Once a coin, at 24 rpm, this last gear of a toy bank moves a slider 12 mm down and up, and opens a switch at the top position, where the gear may coast 26°. It turns on a 2.5 mm pin between a 5 mm boss and a 4 mm head 5.7 mm ahead of it, driven by a 10-tooth pinion of module 0.8, shift +0.3, 16 mm away and 0.6 to 3.4 ahead of the boss; a fixed arc of 18.4 to 21 mm diameter, 0.8 ahead, can steady it. The slider's cross slot is 3.9 mm high, 6.6 to 9.1 ahead, and resists with up to 6.4 N; the switch's sprung nose sits 4.0 ahead, 9.2 to 15.2 mm from the axis and 10° above horizontal on the right, seen from the front with the gear turning anticlockwise, and opens when pushed forward. We need 100,000 a year.

The 16 mm centre distance and module 0.8 give 30 teeth, shifted by −0.3 to match the pinion. Gear, crank and cam are one acetal moulding, so their timing cannot be assembled wrongly.

The crank pin stands at 6 mm radius for the 12 mm stroke. It is 3.6 mm thick in the 3.9 mm slot, on a 4.8 mm collar that stops 0.2 mm short of the slider. At 6.4 N the collar's root sees about 2.5 MPa; it is cored to avoid a sink mark.

The cam is a lobe 1.4 mm high, from 8 to 10.6 mm radius, so it meets only the inner part of the nose. With 60° of top and 30° ramps it keeps the switch open over 84°, enough for the coasting.

The web is thinned to 1.3 mm inside 18 mm diameter. The full rim outside it runs 0.2 mm from the fixed arc, which keeps the gear from tilting under the off-centre loads.

The model, in CadQuery:

```python
"""Crank gear. The crank pin stands on +x. The lobe on its face opens the switch when the slider is at the top.
z points forward from the hub's rear face, which sits 0.2 ahead of the boss in the middle of the end play."""

import math
import cadquery as cq

SIDES = (1, -1)
RIB = 1.3
PLAY = 0.2
LEAD_IN = 0.3
WHEEL_TEETH = 30
SLOW_MODULE = 0.8
SHIFT = 0.3
PRESSURE_ANGLE = 20
BACKLASH = 0.12
HUB_D = 5
HUB_L = 5.3
WHEEL_W = 2.5
WEB = 1.3
PIN_BORE = 2.7
CRANK_R, CRANK_PIN_D, CRANK_COLLAR_D, CRANK_FACE = 6, 3.6, 4.8, 3.5
CRANK_COLLAR = 6.2
CRANK_TIP = 8.7
CRANK_RIM_D = 18
CRANK_BACK = CRANK_FACE - WHEEL_W - PLAY
LOBE_R, LOBE_H, LOBE_ARC, LOBE_RAMP, LOBE_LAG = (8, 10.6), 1.4, 60, 30, 4
LEAF_TILT = 10


def polar(length, angle):
    return length * math.cos(math.radians(angle)), length * math.sin(math.radians(angle))


def level(z, x=0):
    """The workplane across z at a height, with its origin on the x axis."""
    return cq.Workplane("XY", origin=(x, 0, z))


def teeth(workplane, module, count, shift, backlash=BACKLASH):
    """An involute wheel with a tooth on +x; each wheel of a pair gives half the backlash."""
    alpha, pitch_r = math.radians(PRESSURE_ANGLE), module * count / 2
    base_r, tip_r, root_r = pitch_r * math.cos(alpha), pitch_r + module * (1 + shift - (0.1 if shift > 0 else 0)), pitch_r - module * (1.25 - shift)
    half = (module * (math.pi / 2 + 2 * shift * math.tan(alpha)) - backlash / 2) / (2 * pitch_r) + math.tan(alpha) - alpha

    def flank(radius, tooth, side):
        roll = math.acos(min(base_r / radius, 1))
        return polar(radius, 360 * tooth / count + side * math.degrees(half - math.tan(roll) + roll))

    start_r = max(base_r, root_r)
    middle_r = start_r + (tip_r - start_r) * 0.45
    wheel = workplane.moveTo(*flank(root_r, 0, -1))
    for k in range(count):
        if root_r < base_r:
            wheel = wheel.lineTo(*flank(base_r, k, -1))
        wheel = wheel.threePointArc(flank(middle_r, k, -1), flank(tip_r, k, -1))
        wheel = wheel.threePointArc(polar(tip_r, 360 * k / count), flank(tip_r, k, 1))
        wheel = wheel.threePointArc(flank(middle_r, k, 1), flank(start_r, k, 1))
        if root_r < base_r:
            wheel = wheel.lineTo(*flank(root_r, k, 1))
        wheel = wheel.threePointArc(polar(root_r, 360 * (k + 0.5) / count), flank(root_r, k + 1, -1))
    return wheel.close()


def ramp(side):
    """Everything on the lobe's side of one of its two sloping ends."""
    inward = LEAF_TILT - 90 - LOBE_LAG + side * (LOBE_ARC / 2 - 90)
    plane = cq.Plane(origin=(0, 0, CRANK_FACE), xDir=(*polar(1, inward), 0), normal=(*polar(1, inward - 90), 0))
    reach = 2 * LOBE_R[1]
    run = LOBE_H / math.tan(math.radians(LOBE_RAMP))
    return (
        cq.Workplane(plane)
        .polyline([(-run, 0), (reach, 0), (reach, LOBE_H), (0, LOBE_H)])
        .close()
        .extrude(reach, both=True)
    )


wheel = teeth(level(CRANK_BACK), SLOW_MODULE, WHEEL_TEETH, -SHIFT).extrude(WHEEL_W + PLAY)
rim = level(CRANK_BACK).circle(CRANK_RIM_D / 2).extrude(CRANK_FACE - WEB - CRANK_BACK)
hub = level(0).circle(HUB_D / 2).extrude(HUB_L)

collar = level(CRANK_FACE, CRANK_R).circle(CRANK_COLLAR_D / 2).extrude(CRANK_COLLAR - CRANK_FACE)
pin = (
    level(CRANK_COLLAR, CRANK_R)
    .circle(CRANK_PIN_D / 2)
    .extrude(CRANK_TIP - CRANK_COLLAR)
    .faces(">Z")
    .edges()
    .chamfer(LEAD_IN)
)
core = (
    level(CRANK_FACE - WEB, CRANK_R)
    .circle(CRANK_COLLAR_D / 2 - RIB)
    .extrude(CRANK_COLLAR - RIB - CRANK_FACE + WEB)
)

lobe = level(CRANK_FACE).circle(LOBE_R[1]).circle(LOBE_R[0]).extrude(LOBE_H)
for side in SIDES:
    lobe = lobe.intersect(ramp(side))

gear = wheel.cut(rim).union(hub).union(collar).union(pin).cut(core).union(lobe)

# A cored hole with a lead-in at its start.
result = (
    gear.copyWorkplane(level(HUB_L))
    .pushPoints([(0, 0)])
    .cskHole(PIN_BORE, PIN_BORE + 2 * LEAD_IN, 90)
)
```
